- Job: one of two uprights that carry a massage robot's arm above its cart.
- Datum: centre of the lower end, on a level foot plate; x forward, z up.
- Top: an arm plate, square to an axis that leans 30° forward. Its underside meets the upright's centre line at x = 133, z = 846.
- A brace leaning 30° from upright is welded to the front, centred at z = 305. Four cover ears and, near z = 745, a handle bracket are welded to the outer flank, a cable bar to the inner.
- Equipment trays take M4 screws on the centre line: at the rear at z = 177, 345, 392 and 560; at the front at z = 392 and 560.
- Load at the top: 70 N down and 45 N m forward. The top may move 1.2 mm. A push on the handle adds 75 N, level, at z = 890.
- Indoors, behind covers.
- 600 a year.

The limit on movement decides the section, because the stress is small. I take 40 × 40 × 4 mm square tube in S235. At the foot the arm gives 45 + 70 × 0.133 = 54 N m and a push on the handle 75 × 0.89 = 67 N m, together about 20 MPa. Under the arm's load the top moves about 0.8 mm, even without help from the brace.

Square tube also gives flat faces for the brace, the ears and the trays.

One bend of 30° brings the tube onto the arm's axis, so no mitred joint sits where the moment passes. Its centre-line radius is 120 mm, three times the tube's width. The straight lengths are 583 mm below and 234 mm above, so every tray hole lies on the straight lower part.

The six M4 holes are tapped directly in the 4 mm wall. That gives more than five threads, enough for light equipment boxes, and saves nuts inside a closed tube.

The part in build123d (millimetres):

```python
"""Post."""

import math
from collections import namedtuple
from build123d import *

FOOT_X, FOOT_Z, TILT = 106, 1069, 30  # a point on the arm's leaning axis, its height taken from the floor, and the lean
SHOULDER_OFFSET, SHOULDER_RISE = 88, 84
Module = namedtuple("Module", "size motor tube flange_d flange ring nose_d nose bolt_circle bolts bolt_length can_d stator_d stator_bore stator rotor "
                              "bearing bearing_d bearing_w shaft_d shaft_bore tube_d tube_wall brake_d brake brake_circle brake_screw encoder_d encoder board_circle small "
                              "boss_d out_circle out_screw out_length dowel web setback")
LARGE = Module(25, 25, 25, 85, 4, 18, 68, 19, 79, 12, 35, 73, 69, 43, 28, 18, 6903, 30, 7, 17, 13, 12, 0.5, 68, 13, 60, 16, 49, 9.5, 42, 3, 52, 40, 6, 16, 4, 7, 0.5)
PILOT = 1.5
LIP = 1
PRELOAD = 1
Pair = namedtuple("Pair", "a_module b_module offset rise a_d a_end a_seat b_d b_end b_seat a_rim b_rim a_crown b_crown hand passage")
SHOULDER_PASSAGE = ((16, -29, 31, 18, 80), (40, -19, 43, 30, 99), (64, 0, 46, 52, 114))
SHOULDER_PAIR = Pair(LARGE, LARGE, SHOULDER_OFFSET, SHOULDER_RISE, 87, -4, -4, 96, 84, 70, -2, -2, 18, 18, 1, SHOULDER_PASSAGE)
SHELL_WALL = 3
TRAY_Z = 121
BASE_T = 25
FOOT_PLATE_T = 10
ARM_PLATE_T = 12
DECK = TRAY_Z + SHELL_WALL + BASE_T
TUBE = 40
TUBE_WALL = 4
TUBE_R = 6
POST_X = -64
POST_BEND = 120
FOOT_FLANGE_T = 14
TRAY_POST_HOLES = 84
TRAYS = [(-1, 420), (-1, 635), (1, 635)]  # behind or in front of the posts, height above the floor; the post's lower end stands at POST_FOOT
PITCH = {2: 0.4, 3: 0.5, 4: 0.7, 5: 0.8, 6: 1, 8: 1.25, 10: 1.5, 12: 1.75}
TAP_DRILL = {2: 1.6, 3: 2.5, 4: 3.3, 5: 4.2, 6: 5, 8: 6.8, 10: 8.5, 12: 10.2}


def chamfered(points):
    """A closed outline in which each corner (r, z, c) is broken by c."""
    out = []
    for k, point in enumerate(points):
        if len(point) == 2:
            out.append(point)
            continue
        for other in (points[k - 1], points[(k + 1) % len(points)]):
            run = math.dist(point[:2], other[:2])
            out.append(tuple(point[i] + (other[i] - point[i]) * point[2] / run for i in (0, 1)))
    return out


def outline(points, plane=Plane.XZ):
    with BuildSketch(plane) as sketch:
        Polygon(*chamfered(points), align=None)
    return sketch.sketch


CUT = Mode.SUBTRACT
Holes = namedtuple("Holes", "at spots d depth how through head sink", defaults=("drill", True, None, None))


def drilled_depth(holes):
    return holes.depth + (0 if holes.through else {"drill": 0, "tap": 2 * PITCH.get(holes.d, 0), "ream": 1}[holes.how])


def drill_size(holes):
    return {"drill": holes.d, "tap": TAP_DRILL.get(holes.d), "ream": round(holes.d - (0.2 if holes.d < 13 else 0.5), 1)}[holes.how]


def drill(*groups):
    cutters = []
    for holes in groups:
        r, mouth, core = holes.d / 2, [(holes.d / 2, 0)], []
        if holes.head:
            mouth = [(holes.head[0] / 2, 0), (holes.head[0] / 2, -holes.head[1]), (r, -holes.head[1])]
        if holes.sink:
            mouth = [(holes.sink / 2, 0), (r, r - holes.sink / 2)]
        if drilled_depth(holes) > holes.depth:
            core = [(drill_size(holes) / 2, -holes.depth), (drill_size(holes) / 2, -drilled_depth(holes))]
        cutter = Solid.revolve(outline([(0, 0), *mouth, (r, -holes.depth), *core, (0, -drilled_depth(holes))]).face(), 360, Axis.Z)
        cutters += [cutter.moved(holes.at * Pos(x, y)) for x, y in holes.spots]
    add(cutters, mode=CUT)


Levels = namedtuple("Levels", "plate ring output wave front stator_top stator_bottom rotor rear bottom brake encoder")


def levels(m):
    """Where the parts of a module lie along its axis."""
    plate = 2 * m.flange
    front = plate - LIP - m.bearing_w
    stator_top = front - m.setback
    rear = stator_top - m.stator - 1 - m.bearing_w
    bottom = rear - PRELOAD - LIP
    return Levels(plate, plate + m.ring, plate + m.ring + m.nose, plate + 0.75 * m.ring + 2, front, stator_top, stator_top - m.stator,
                  stator_top - (m.stator + m.rotor) / 2, rear, bottom, bottom - m.brake, bottom - m.brake - m.encoder)


FOOT_FACE = levels(LARGE).output - PILOT + FOOT_FLANGE_T  # where the arm's foot flange lies on the arm plate, from the seat of the arm's first joint
ARM_PLATE_U = SHOULDER_PAIR.a_seat - FOOT_FACE
POST_FOOT = DECK + FOOT_PLATE_T
KNEE_Z = FOOT_Z - (FOOT_X - POST_X) / math.tan(math.radians(TILT))  # height above the floor at which the posts bend to the lean of the arm's axis
BEND_RUN = POST_BEND * math.tan(math.radians(TILT / 2))
POST_LOWER = KNEE_Z - BEND_RUN - POST_FOOT
POST_UPPER = (FOOT_X - POST_X) / math.sin(math.radians(TILT)) + ARM_PLATE_U - ARM_PLATE_T - BEND_RUN


def tube_section(plane=Plane.XY):
    with BuildSketch(plane) as sketch:
        RectangleRounded(TUBE, TUBE, TUBE_R)
        RectangleRounded(TUBE - 2 * TUBE_WALL, TUBE - 2 * TUBE_WALL, TUBE_R - TUBE_WALL, mode=CUT)
    return sketch.sketch


def post_holes():
    """Tapped for the trays; the post stands on its own origin."""
    return [Holes(Pos(side * TUBE / 2, 0, z + way * TRAY_POST_HOLES - POST_FOOT) * Rot(0, 90 * side, 0), [(0, 0)], 4, TUBE_WALL, "tap") for side, z in TRAYS for way in (1, -1)]


with BuildPart() as part:
    with BuildLine(Plane.XZ) as path:
        Line((0, 0), (0, POST_LOWER))
        knee = JernArc((0, POST_LOWER), (0, 1), POST_BEND, -TILT)
        PolarLine(knee @ 1, POST_UPPER, 90 - TILT)
    sweep(tube_section(), path.line)
    drill(*post_holes())

result = part.part
```
